On the driven end of a ball screw, one locknut clamps a belt pulley, this part and two angular-contact bearings against a shoulder.

- It fills the 11 mm between the pulley's face and the first bearing's inner ring.
- The shaft is 12 mm in diameter and turns at up to 3000 rpm.
- The inner ring's face reaches to 18.4 mm in diameter; the outer ring begins just beyond and stands still.
- A fixed hole of 26 mm surrounds it.
- When the cylinder pulls, up to 5.4 kN passes through it, on top of the clamping force.
- It must not tilt the bearing or bend the shaft.

Clean, closed space. 144 a year.

What matters is that both end faces are parallel: any error bends the screw when the nut is tightened. So I turn the ring from C45 bar in one chucking, facing both ends and boring it before it is parted off, and only oil it. A coating would add uneven thickness to the faces.

The length is 11 mm. The bore is 12.05 mm, which slides over the shaft without wobbling. The outside is 18 mm: almost the full face of the inner ring, but short of the standing outer ring.

A 0.5 mm chamfer in the bore at one end helps it onto the shaft. The face left there is π/4 x (18² - 13.05²) = 121 mm², so 5.4 kN adds 45 MPa. That leaves plenty for the locknut's own clamping force.

CAD program (build123d, mm):

```python
"""Spacer."""

from build123d import *

LEAD_IN = 0.5
YOKE_HEIGHT = 40
BELT_COVER, HOUSING = 38, 30
HOUSING_Z = YOKE_HEIGHT + BELT_COVER
BARREL_Z = HOUSING_Z + HOUSING
BELT_WIDTH = 25
BELT_Z = 67
PULLEY_FACE = BELT_WIDTH + 2
PULLEY_Z = BELT_Z - 1
BEARING_BORE = 12
CARRIER_LIP = 4
CARRIER_Z = BARREL_Z - CARRIER_LIP
SPACER = 18
SCREW_SEAT = PULLEY_Z + PULLEY_FACE
SPACER_LENGTH = CARRIER_Z - SCREW_SEAT
PILOT_PLAY = 0.05


def half_section(points):
    """A turned piece's half section, as (diameter, z)."""
    with BuildSketch(Plane.XZ) as section:
        Polygon(*[(d / 2, z) for d, z in points], align=None)
    return section.sketch


SPACER_BORE = BEARING_BORE + PILOT_PLAY

with BuildPart() as part:
    revolve(half_section([(SPACER_BORE, 0), (SPACER, 0), (SPACER, SPACER_LENGTH), (SPACER_BORE + 2 * LEAD_IN, SPACER_LENGTH), (SPACER_BORE, SPACER_LENGTH - LEAD_IN)]))

result = part.part
```
